A micro RC servo's output carries the user's horn. Heights are from the underside of its ball bearing; mm.

- Bearing: 5 bore, 2 wide, inner ring 6.2 across. It slips on last, from above.
- Drive: 8-tooth pinion, module 0.3, shifted outward by 0.5 module, 6 away, teeth from -4.15 to -1.25. Its wheel's top is at -4.15.
- Below on the axis, a free gear's 1.94 sleeve ends at -3.95.
- A hardened spindle, 1.326 to 1.330, is pressed in from below. It is full size up to -2.0, then 1.2 with a flat 0.365 from its axis, ending at 0.15. At mid travel the flat faces away from the pinion.
- The cover's room is 5.15 in radius. From -1.2 to 0 it has a recess of 204 degrees, centred opposite the pinion, radius 4.05 to 5.1, whose ends must stop the output 90 degrees each way.
- The cover ends at 2.8, with a 5.2 hole.
- Horn: 20-tooth spline, 4.9 across, M2.5 screw. Tip at 8 at most.
- Stall 0.29 N m, with 29 N sideways at 5.9.
- 30,000 a year.

Gear, stop and horn spline share one torque, so I make them one piece. A hob has no run-out between the spline and the bearing seat, so the form is metal injection moulded in 420 stainless and hardened. The journal, 4.985 mm for a slip fit, is finished afterwards.

The gear has 32 teeth and a 2.5 mm face. At 0.29 N m / 4.8 mm = 60 N, taken at the tip of a tooth 0.675 mm tall and 0.44 mm thick at its root, the roots see 60 x 0.675 x 6 / (2.5 x 0.44²) = about 500 MPa, under half of the 1200 MPa or so at which hardened 420 yields. A lug of 204 - 180 = 24 degrees stands on the gear's face and ends 0.1 mm under the bearing. A 5.7 mm shoulder bears on the inner ring only.

The spindle's socket starts as a round seat sized to 1.320-1.324 mm, which makes a press of 0.002 to 0.010 mm, light because the hardened moulding is brittle. Behind it, a D left as moulded clocks the spindle with 0.02 mm of play. The underside is cored round a 3 mm hub.

The horn's thread is 4 mm deep, and its drill point stops 1.1 mm short of the socket.

CAD program (FreeCAD, mm):

```python
"""Output gear. No hob can cut the spline so near the bearing seat, so the piece is metal injection moulded, then machined.

Heights here are from the gear's underside, which lies 3.85 below the bearing's."""

import math
import FreeCAD as App
import Part
from FreeCAD import Vector

MODULE = 0.3
WHEEL_TEETH = {1: 27, 2: 32, 3: 32, 4: 32}  # from the motor on; 4 is the output gear
PRESSURE_ANGLE = 20
SHIFT = 0.5  # outward on pinions, against undercut; inward on wheels
BACKLASH = 0.01  # off each gear's teeth
WHEEL_TIP_D = {n: MODULE * (teeth + 2 - 2 * SHIFT) for n, teeth in WHEEL_TEETH.items()}
BOSS_PLAY = 0.02
GEAR_PLAY = 0.03
SPINDLE_BORE = 1.36
GEAR_CHAMFER = 0.1
BASE_H = 4.0
CASE_H = 13.8
BEARING_BORE = 5
BEARING_H = 7.2
CASE_Z = BASE_H
COVER_Z = CASE_Z + CASE_H
BEARING_Z = COVER_Z + BEARING_H
OUTPUT_Z = 21.15
OUTPUT_FACE, SHOULDER_D = 2.5, 5.7
JOURNAL_D = BEARING_BORE - 0.015  # f6, a slip fit in the MR85 bearing, which comes down with the cover
SHOULDER_TOP = BEARING_Z - OUTPUT_Z
COLLAR_TOP, NECK_D, NECK_FOOT, SPLINE_FOOT, OUTPUT_H = 7.35, 4.0, 7.85, 8.35, 10.75
SPLINE_D, SPLINE_TEETH, SPLINE_DEPTH, SPLINE_GAP, SPLINE_CHAMFER = 4.9, 20, 0.3, 0.52, 0.2  # 20T servo horn spline
HORN_THREAD, HORN_THREAD_L, HORN_DRILL, HORN_DRILL_L, HORN_MOUTH_D = 2.5, 4.0, 2.05, 5.0, 2.8  # M2.5 horn screw
SOCKET_DEPTH, SOCKET_SPARE = 4.0, 0.1
CORING_D, HUB_D, CORING_DEPTH = 6.2, 3.0, 1.2
LUG_ANGLE = 24
LUG_GAP = 0.1
SPINDLE_D = SPINDLE_BORE - GEAR_PLAY
SPINDLE_PRESS = 0.01
END_D, FLAT_L, FLAT_DEPTH = 1.2, 2.0, 0.3  # the same at both ends, which are stepped down to clear the socket's moulded D
SOCKET_D = SPINDLE_D - SPINDLE_PRESS
SOCKET_SEAT_L = SOCKET_DEPTH - FLAT_L + SOCKET_SPARE

ORIGIN, Z_AXIS = Vector(0, 0, 0), Vector(0, 0, 1)


def tan(degrees):
    return math.tan(math.radians(degrees))


def polar(radius, angle):
    return Vector(radius * math.cos(angle), radius * math.sin(angle), 0)


def arc(radius, start, end):
    """An arc about the origin, counterclockwise, angles in radians."""
    return Part.Arc(Part.Circle(ORIGIN, Z_AXIS, radius), start, end).toShape()


def line(start, end):
    return Part.LineSegment(start, end).toShape()


def gear_outline(teeth, shift, tip_d):
    """Involute teeth, the first one centred on +X."""
    alpha = math.radians(PRESSURE_ANGLE)
    pitch_r, tip_r = MODULE * teeth / 2, tip_d / 2
    base_r, root_r = pitch_r * math.cos(alpha), pitch_r - MODULE * (1.25 - shift)
    thickness = MODULE * (math.pi / 2 + 2 * shift * math.tan(alpha)) - BACKLASH

    def half_angle(r):
        roll = math.acos(min(base_r / r, 1))
        return thickness / (2 * pitch_r) + math.tan(alpha) - alpha - math.tan(roll) + roll

    start_r = max(base_r, root_r + 0.2 * MODULE)
    radii = (start_r, (start_r + tip_r) / 2, tip_r)
    foot, tip = half_angle(start_r), half_angle(tip_r)
    pitch = 2 * math.pi / teeth
    edges = []
    for i in range(teeth):
        middle = i * pitch
        flank = [polar(r, middle + half_angle(r)) for r in radii]
        other = [polar(r, middle - half_angle(r)) for r in radii]
        edges += [
            line(polar(root_r, middle - foot), other[0]),
            Part.Arc(other[0], other[1], other[2]).toShape(),
            arc(tip_r, middle - tip, middle + tip),
            Part.Arc(flank[2], flank[1], flank[0]).toShape(),
            line(flank[0], polar(root_r, middle + foot)),
            arc(root_r, middle + foot, middle + pitch - foot),
        ]
    return Part.Face(Part.Wire(edges))


def turned(points):
    """The solid of a half section, given as (radius, height)."""
    corners = [Vector(r, 0, z) for r, z in points]
    return Part.Face(Part.makePolygon(corners + corners[:1])).revolve(ORIGIN, Z_AXIS, 360)


def sector(radius, angle):
    """A slice of a circle, centred on -X."""
    start, end = [math.radians(180 + side * angle / 2) for side in (-1, 1)]
    return Part.Face(Part.Wire([
        line(ORIGIN, polar(radius, start)),
        arc(radius, start, end),
        line(polar(radius, end), ORIGIN),
    ]))


def half_pitch(number):
    """Degrees by which wheel 1 to 4 is turned, so that a gap faces its pinion."""
    return 180 / WHEEL_TEETH[number]


def spindle_section(grow=0.0):
    """The D of the spindle's ends."""
    radius = END_D / 2 + grow
    corner = math.acos(-(SPINDLE_D / 2 - FLAT_DEPTH + grow) / radius)
    return Part.Face(Part.Wire([
        arc(radius, -corner, corner),
        line(polar(radius, corner), polar(radius, -corner)),
    ]))


def output_body(shaft, grooves_from, socket_d):
    """Gear, stop lug, shaft and spline in one; shaft is its (radius, height) from the gear's face to the spline's foot."""
    spline_r, centred = SPLINE_D / 2, -half_pitch(4)
    gear = gear_outline(WHEEL_TEETH[4], -SHIFT, WHEEL_TIP_D[4]).extrude(Vector(0, 0, OUTPUT_FACE))
    stem = turned([(0, OUTPUT_FACE), *shaft, (spline_r, OUTPUT_H - SPLINE_CHAMFER), (spline_r - SPLINE_CHAMFER, OUTPUT_H), (0, OUTPUT_H)])
    groove_r = spline_r - SPLINE_DEPTH
    corners = [
        Vector(groove_r, 0, grooves_from),
        Vector(groove_r + 1.2 * SPLINE_DEPTH, -0.6 * SPLINE_GAP, grooves_from),
        Vector(groove_r + 1.2 * SPLINE_DEPTH, 0.6 * SPLINE_GAP, grooves_from),
    ]
    groove = Part.Face(Part.makePolygon(corners + corners[:1])).extrude(Vector(0, 0, OUTPUT_H - grooves_from))
    stem = stem.cut([groove.rotated(ORIGIN, Z_AXIS, i * 360 / SPLINE_TEETH) for i in range(SPLINE_TEETH)])

    # The stop lug, opposite the pinion at mid travel
    lug = sector(WHEEL_TIP_D[4] / 2, LUG_ANGLE).extrude(Vector(0, 0, SHOULDER_TOP - LUG_GAP - OUTPUT_FACE))
    lug.rotate(ORIGIN, Z_AXIS, centred)
    lug.translate(Vector(0, 0, OUTPUT_FACE))
    output = gear.fuse([stem, lug]).removeSplitter()

    # Cored underside, and the spindle's socket: a round press seat, then a D that clocks it
    output = output.cut(turned([(HUB_D / 2, 0), (CORING_D / 2, 0), (CORING_D / 2 - 0.1, CORING_DEPTH), (HUB_D / 2 + 0.1, CORING_DEPTH)]))
    output = output.cut(turned([(0, 0), (socket_d / 2 + GEAR_CHAMFER, 0), (socket_d / 2, GEAR_CHAMFER), (socket_d / 2, SOCKET_SEAT_L),
                                (0, SOCKET_SEAT_L)]))
    socket = spindle_section(BOSS_PLAY).extrude(Vector(0, 0, SOCKET_DEPTH))
    return output.cut(socket.rotated(ORIGIN, Z_AXIS, centred))


shoulder_r, seat_r, neck_r = SHOULDER_D / 2, JOURNAL_D / 2, NECK_D / 2
shaft = [(shoulder_r, OUTPUT_FACE), (shoulder_r, SHOULDER_TOP), (seat_r, SHOULDER_TOP), (seat_r, COLLAR_TOP), (neck_r, NECK_FOOT),
         (neck_r, SPLINE_FOOT), (SPLINE_D / 2, SPLINE_FOOT + SPLINE_CHAMFER)]
thread_end, drill_end = OUTPUT_H - HORN_THREAD_L, OUTPUT_H - HORN_DRILL_L
output = output_body(shaft, NECK_FOOT + 0.1, SOCKET_D)

# Tapped hole for the horn screw
output = output.cut(turned([(0, drill_end - HORN_DRILL / 2 / tan(59)), (HORN_DRILL / 2, drill_end), (HORN_DRILL / 2, thread_end),
                            (HORN_THREAD / 2, thread_end), (HORN_THREAD / 2, OUTPUT_H - (HORN_MOUTH_D - HORN_THREAD) / 2),
                            (HORN_MOUTH_D / 2, OUTPUT_H), (0, OUTPUT_H)]))

result = output
Part.show(result)
```
